- Base of a 45 kg indoor cleaning robot; everything bolts to it. Datum: floor under the drive axle, x rearward, y right.
- Mounting level: 118 mm up.
- Tyres: 150 mm diameter, y 220 to 260 each side, axle 75 up, rising 11.
- Castors: x −260 and 220, four M8 bolts each, 61.5 × 51.5 apart.
- Wheel-arm forks: M5 screws at x 147 and 191, y ±181 and ±199. Springs: x 58, y ±190.
- Brush hangers: x −240, y ±156 and ±171.
- Two stiffening channels: y ±150, M5 at x −55, 55, 190. Four posts stand on them: M5 at x −170 and 250.
- Moving suction hose: needs 72 mm clear round x −119.
- Bumper guides seat on upright faces at x −350 and 310 (y ±130) and y ±240 (x −262, −108, 108, 220), with M5 screws 102 up, 19 to either side. The right front pair sits on a removable 2 mm plate, which M5 screws hold 100 up at x −215 and −155.
- M4 screws: battery tray x −57 and 53, y ±90; computer x 105 and 165, y ±72; side covers x −152 and 215, y ±180; front deck x −295, y ±172; front cover x −232, y ±85; service panel x 96 and 172, y −224; earth strap x 205, y 76.
- Drop sensors: on the side faces at x −306 and 264 and on the front face at y 0, each with a 12 mm plug 96 up and M3 screws 107 up, 9 to either side.
- Cable grommets for 20 mm holes: x −190, y ±100; x 100, y ±103; x 238, y ±97; x 140, y −103.
- Worst load: resting on its castors only, 53 N m at the middle, or 60 N m when their 30 mm trail has swung the wheels apart.
- 100 a year.

The pan needs one flat level and upright faces all round, so it is a single 2 mm galvanised sheet, laser-cut and folded. No tool is needed for 100 a year.

Six flanges, 38 mm deep, fold down and form the bumper faces. The corners between them are cut off at a slant and left open, so no corner needs welding. The right front flange stands back 2 mm, so that the removable plate brings its guides level with the others.

Bays 156 mm long clear the 150 mm tyres. Between them the pan is a plain strip 428 mm wide. Alone it would see 60,000 / (428 × 2² / 6) = 210 MPa, at which soft galvanised sheet can yield, and it would fold by some 7° over the bays, so the two channels must run across the bays and carry the bending.

Threads come from pressed-in nuts, because 2 mm of sheet is too thin to tap for M5. The flanges are notched at each guide.

CAD program (CadQuery, mm):

```python
"""Chassis pan. Here z = 0 is the sheet's underside, 118 above the floor; GUIDE_Z and DROP_Z count from the floor.
The right fore flange stands back by the thickness of the removable plate (ROLLER_DOOR), whose guide nuts enter its wider holes."""

import math
import cadquery as cq

SIDES = (-1, 1)  # left, right
SHEET = 2  # also the inner bend radius
PAN_Z = 118
PAN_X, PAN_Y, PAN_DEPTH = (-350, 310), 240, 38
PAN_END_Y, PAN_SIDE_X, WHEEL_BAY = 175, (-322, 286), (78, 214)
GUIDE_Z = 66
GUIDE_END_Y = 130
GUIDE_SIDE_X = (-262, -108, 108, 220)
DOOR_SCREWS = [(-30, 34), (30, 34)]
GUIDE_SCREWS = [(-19, 36), (19, 36)]
GUIDE_NOTCH = (16, 40)
RAIL_Y = 150
RAIL_BOLT_X = (-55, 55, 190)
POST_X = (-170, 250)
CASTOR_X = (-260, 220)
CASTOR_PITCH = (61.5, 51.5)
FOOT_Y = 228
FOOT_TAB = 48
FOOT_SCREWS = [(x, side * (FOOT_Y - FOOT_TAB)) for side in SIDES for x in (-152, 215)]
DECK_BOSSES, COVER_SPACERS = [(-295, side * 172) for side in SIDES], [(-232, side * 85) for side in SIDES]
PAN_GROMMETS = [(x, side * y) for x, y in ((-190, 100), (100, 103), (238, 97)) for side in SIDES] + [(140, -103)]
DROP_X = (-306, 264)
DROP_Z = 100
DROP_SCREWS, DROP_PLUG_AT, DROP_PLUG = [(-9, 7), (9, 7)], (0, -4), (12, 18)
EARTH_STRAP_AT = (205, 76)
SERVICE_LEGS = [(96, -224), (172, -224)]
ARM_Y = 190
ARM_SPRING_X = 58
FORK_X = (137, 201)
FORK_SCREWS = [(x, y) for x in (FORK_X[0] + 10, FORK_X[1] - 10) for y in (-9, 9)]
HEAD_PIVOT = (-240, 75)
HANGER_SCREW_Y = (156, 171)
HOSE_X = -115
HOSE_PASS = (72, (HOSE_X - 4, 0))
BATTERY_X = -2
TRAY_SCREWS = [(x, y) for x in (-55, 55) for y in (-90, 90)]
COMPUTER = ((135, 0), (90, 130, 50), (60, 144))


def grid(middle, pitch):
    return [(middle[0] + i * pitch[0] / 2, middle[1] + j * pitch[1] / 2) for i in SIDES for j in SIDES]


def mirrored(half):
    """A plan that is symmetric about the x axis, from its right half."""
    return half + [(x, -y) for x, y in half[::-1]]


def flange(a, b, depth, t=SHEET):
    """A square bend down along the base's edge from a to b, the metal lying to its left."""
    length = math.dist(a, b)
    along = ((b[0] - a[0]) / length, (b[1] - a[1]) / length)
    plane = cq.Plane(origin=(a[0], a[1], 0), xDir=(along[1], -along[0], 0), normal=(-along[0], -along[1], 0))
    s = math.sqrt(0.5)
    return (
        cq.Workplane(plane)
        .moveTo(0, t)
        .threePointArc((2 * t * s, 2 * t * s - t), (2 * t, -t))
        .lineTo(2 * t, t - depth)
        .lineTo(t, t - depth)
        .lineTo(t, -t)
        .threePointArc((t * s, t * s - t), (0, 0))
        .close()
        .extrude(-length)
    )


BEND = 2 * SHEET  # from a flange's outer face to the flat
CLINCH_HOLE = {3: 4.2, 4: 5.4, 5: 6.4}
POSTS = [(x, side * RAIL_Y) for x in POST_X for side in SIDES]
RAIL_BOLTS = [(x, side * RAIL_Y) for x in RAIL_BOLT_X for side in SIDES]
CASTOR_BOLTS = [p for x in CASTOR_X for p in grid((x, 0), CASTOR_PITCH)]
FORK_BOLTS = [(x, side * ARM_Y + y) for side in SIDES for x, y in FORK_SCREWS]
HANGER_BOLTS = [(HEAD_PIVOT[0], side * y) for side in SIDES for y in HANGER_SCREW_Y]
SPRING_SEATS = [(ARM_SPRING_X, side * ARM_Y) for side in SIDES]
TRAY_BOLTS = [(BATTERY_X + x, y) for x, y in TRAY_SCREWS]
COMPUTER_BOLTS = grid(COMPUTER[0], COMPUTER[2])


def station(x, y, out, z=GUIDE_Z):
    """A plane on a flange's outer face, its y axis upward; z counts from the floor."""
    return cq.Plane(origin=(x, y, z - PAN_Z), xDir=(-out[1], out[0], 0), normal=out)


STATIONS = (
    [station(x, -PAN_Y, (0, -1, 0)) for x in GUIDE_SIDE_X]
    + [station(x, PAN_Y, (0, 1, 0)) for x in GUIDE_SIDE_X[2:]]
    + [station(PAN_X[0], side * GUIDE_END_Y, (-1, 0, 0)) for side in SIDES]
    + [station(PAN_X[1], side * GUIDE_END_Y, (1, 0, 0)) for side in SIDES]
)
ROLLER_DOOR = station(sum(GUIDE_SIDE_X[:2]) / 2, PAN_Y - SHEET, (0, 1, 0))
DOOR_STATIONS = [station(x, PAN_Y - SHEET, (0, 1, 0)) for x in GUIDE_SIDE_X[:2]]
DROP_STATIONS = [
    station(x, side * PAN_Y - SHEET * (side > 0 > x), (0, side, 0), DROP_Z) for x in DROP_X for side in SIDES
] + [station(PAN_X[0], 0, (-1, 0, 0), DROP_Z)]


def guide_cuts(hole):
    return (
        cq.Sketch()
        .rect(GUIDE_NOTCH[0], 2 * GUIDE_NOTCH[1])
        .vertices()
        .fillet(2)
        .reset()
        .push(GUIDE_SCREWS)
        .circle(hole / 2)
        .reset()
    )


CLINCH_BODY = {3: (6.3, 1.5), 4: (7.9, 2), 5: (8.7, 2)}

(x0, x1), y, (bay_x, bay_y) = (PAN_X[0] + BEND, PAN_X[1] - BEND), PAN_Y - BEND, WHEEL_BAY
half = [
    (x1, PAN_END_Y), (PAN_SIDE_X[1], y), (bay_x, y), (bay_x, bay_y),
    (-bay_x, bay_y), (-bay_x, y), (PAN_SIDE_X[0], y), (x0, PAN_END_Y),
]
plan = [(u, v - SHEET * (u < 0 and v == y)) for u, v in mirrored(half)]

pan = (
    cq.Workplane("XY")
    .polyline(plan)
    .close()
    .extrude(SHEET)
    .edges("|Z")
    .edges(cq.selectors.BoxSelector((-bay_x - 1, -bay_y - 1, -1), (bay_x + 1, bay_y + 1, SHEET + 1)))
    .fillet(8)
)

holes = [
    (9, CASTOR_BOLTS),
    (5.5, POSTS + FORK_BOLTS + HANGER_BOLTS),
    (CLINCH_HOLE[5], RAIL_BOLTS),
    (4.5, DECK_BOSSES + COVER_SPACERS + SERVICE_LEGS),
    (CLINCH_HOLE[4], SPRING_SEATS + TRAY_BOLTS + COMPUTER_BOLTS + FOOT_SCREWS + [EARTH_STRAP_AT]),
    (20, PAN_GROMMETS),
    (HOSE_PASS[0], [HOSE_PASS[1]]),
]
for d, places in holes:
    pan = pan.cut(cq.Workplane("XY").pushPoints(places).circle(d / 2).extrude(SHEET))

for k in (0, 2, 6, 8, 10, 14):
    pan = pan.union(flange(plan[k - 1], plan[k], PAN_DEPTH))

patterns = [
    (STATIONS, guide_cuts(CLINCH_HOLE[5])),
    (DOOR_STATIONS, guide_cuts(CLINCH_BODY[5][0] + 0.8)),
    ([ROLLER_DOOR], cq.Sketch().push(DOOR_SCREWS).circle(CLINCH_HOLE[5] / 2).reset()),
    (
        DROP_STATIONS,
        cq.Sketch()
        .push([DROP_PLUG_AT])
        .circle((DROP_PLUG[0] + 1) / 2)
        .reset()
        .push(DROP_SCREWS)
        .circle(CLINCH_HOLE[3] / 2)
        .reset(),
    ),
]
for planes, cuts in patterns:
    for plane in planes:
        pan = pan.cut(cq.Workplane(plane).placeSketch(cuts).extrude(-SHEET))

result = pan
```
